Joins a spring's pull rod to the crank pin of a balanced arm. The pin sits inside the arm's round foot.

- Foot: radius 79 mm, with an inner channel 15.5 mm wide. Its outer 7 mm narrow to a slot of 7.8 mm, to keep fingers out. Two nylon strips form this slot, and are bonded into the open channel once the eye is on its pin. A hub of 21 mm radius fills its centre.
- The pin is 12 mm thick, 50 mm from the foot's centre, and moves from 39 mm below that centre to 40 mm above. It runs in a bronze bush, 14 mm outside and 12 mm long.
- The rod hangs within 7° of vertical. Its line passes the foot's centre at 28 mm when nearest.
- Rod: M12, 26 mm engaged, locked by a 3 mm cross pin.
- A guide for the rod comes within 196 mm of the pin.
- Pull 3.6 kN, with nothing else to hold the arm; at least eight times that to break.
- 100 a year.

The M12 joint can't pass a 7.8 mm slot, so it has to stay outside the foot at all times. With the pin at its highest, the rim is some 115 mm below it. I put a 20 mm square boss from 125 to 165 mm below the pin, clear of the rim above and of the guide below.

Between pin and boss runs a flat web, 6 mm thick, with 0.9 mm to each side of the slot. It is 12 mm wide: at the nearest point 28 − 6 = 22 mm passes the 21 mm hub. Its 72 mm² carry 3.6 kN at 50 MPa. In tempered 42CrMo4 that leaves far more than the factor of eight.

The eye is 26 mm round and 13 mm thick, which fits the channel and gives the bush its full length. A web widening into the boss and fillets below the eye avoid sharp steps in its width. Across its thickness the part as drawn still has sharp inner corners, where the web's 6 mm meet the eye's 13 mm and the boss's 20 mm. They must get a radius of 2 mm before it is made, from a cutter with rounded corners; the rim stays clear of both. I mill it from one block, from both sides. A weld in this load path would need proof on every piece.

CAD program (build123d, mm):

```python
"""Rod eye. About the crank pin, which lies along x. A thin web passes the arm's rim, and takes the rod far from where the bush's friction bends it."""

from build123d import *

SIDES = (1, -1)  # right, left
DOWN = (0, 0, -1)
FORE = (0, 1, 0)
RIGHT = (1, 0, 0)
CUT = Mode.SUBTRACT
CRANK_PIN = 12
ROD_D = 12
ROD_STUD = 26
ROD_PIN = 3
ROD_PIN_Z = 8
EYE_D, EYE_T, EYE_WEB, EYE_BOSS, EYE_TAIL = 26, 13, (6, 12), (20, 40), 165
PITCH = {3: 0.5, 4: 0.7, 5: 0.8, 6: 1, 8: 1.25, 10: 1.5, 12: 1.75, 16: 2}


def seat(point, way):
    """A place whose z points along way: where a screw's head bears, or a round piece stands."""
    return Location(Plane(point, x_dir=FORE if abs(way[0]) > 0.5 else RIGHT, z_dir=way))


def both(x, y, z, way=None):
    """Right and left; without a way they face outward."""
    return [seat((s * x, y, z), (s, 0, 0) if way is None else (s * way[0], *way[1:])) for s in SIDES]


def at_x(x):
    return Plane.YZ.offset(x)


ALONG_X = [seat((0, 0, 0), RIGHT)]


def block(x, y, z, mode=Mode.ADD):
    """A box between two values of x, y and z; a single number means both ways from 0."""
    spans = [sorted(v) if isinstance(v, (tuple, list)) else (-v, v) for v in (x, y, z)]
    with Locations(tuple(lo for lo, _ in spans)):
        Box(*(hi - lo for lo, hi in spans), align=Align.MIN, mode=mode)


def pin(places, d, start, end, mode=Mode.ADD):
    """Cylinders along each place's z, from start to end."""
    with Locations(*[p * Pos(0, 0, (start + end) / 2) for p in places]):
        Cylinder(d / 2, abs(end - start), mode=mode)


def drill(places, d, depth, start=0):
    """Holes that go in from each place, start to depth under it."""
    pin(places, d, -start, -depth, CUT)


def tap(places, d, depth, start=0):
    """Blind threads, drilled three pitches deeper."""
    drill(places, d, depth, start)
    drill(places, d - PITCH[d], depth + 3 * PITCH[d], start)


def lead_in(places, d, size=0.6):
    """The chamfer at a bore's mouth."""
    with Locations(*places):
        Cone(d / 2, d / 2 + size, size, align=(Align.CENTER, Align.CENTER, Align.MAX), mode=CUT)


def outline(plane, corners):
    """A polygon; a corner's third number is its radius."""
    with BuildSketch(plane) as sketch:
        Polygon(*[c[:2] for c in corners], align=None)
        for u, v, radius in (c for c in corners if len(c) > 2 and c[2]):
            fillet(sketch.vertices().sort_by_distance((u, v, 0))[0], radius)
    return sketch.sketch


def slab(plane, corners, depth, mode=Mode.ADD):
    extrude(outline(plane, corners), depth, dir=plane.z_dir, mode=mode)


def mirrored(half):
    """Closes the right half of an outline with its left."""
    return half + [(-c[0], *c[1:]) for c in reversed(half)]


ROD_TOP = ROD_STUD - EYE_TAIL

boss, long = EYE_BOSS
with BuildPart() as part:
    pin(ALONG_X, EYE_D, -EYE_WEB[0] / 2, EYE_WEB[0] / 2)
    block(EYE_WEB[0] / 2, EYE_WEB[1] / 2, (-EYE_TAIL, 0))
    fillet([e for e in part.edges().filter_by(Axis.X) if -EYE_D / 2 < e.center().Z < -5], 6)
    slab(at_x(-EYE_WEB[0] / 2), mirrored([(boss / 2, -EYE_TAIL), (boss / 2, long - EYE_TAIL), (EYE_WEB[1] / 2, long + 12 - EYE_TAIL)]), EYE_WEB[0])
    pin(ALONG_X, EYE_D, -EYE_T / 2, EYE_T / 2)
    block(boss / 2, boss / 2, (-EYE_TAIL, long - EYE_TAIL))
    pin(ALONG_X, CRANK_PIN + 2, -EYE_T, EYE_T, CUT)
    lead_in(both(EYE_T / 2, 0, 0), CRANK_PIN + 2)
    tap([seat((0, 0, -EYE_TAIL), DOWN)], ROD_D, ROD_STUD + 3)
    pin([seat((0, 0, ROD_TOP - ROD_PIN_Z), FORE)], ROD_PIN, -boss, boss, CUT)

result = part.part
```
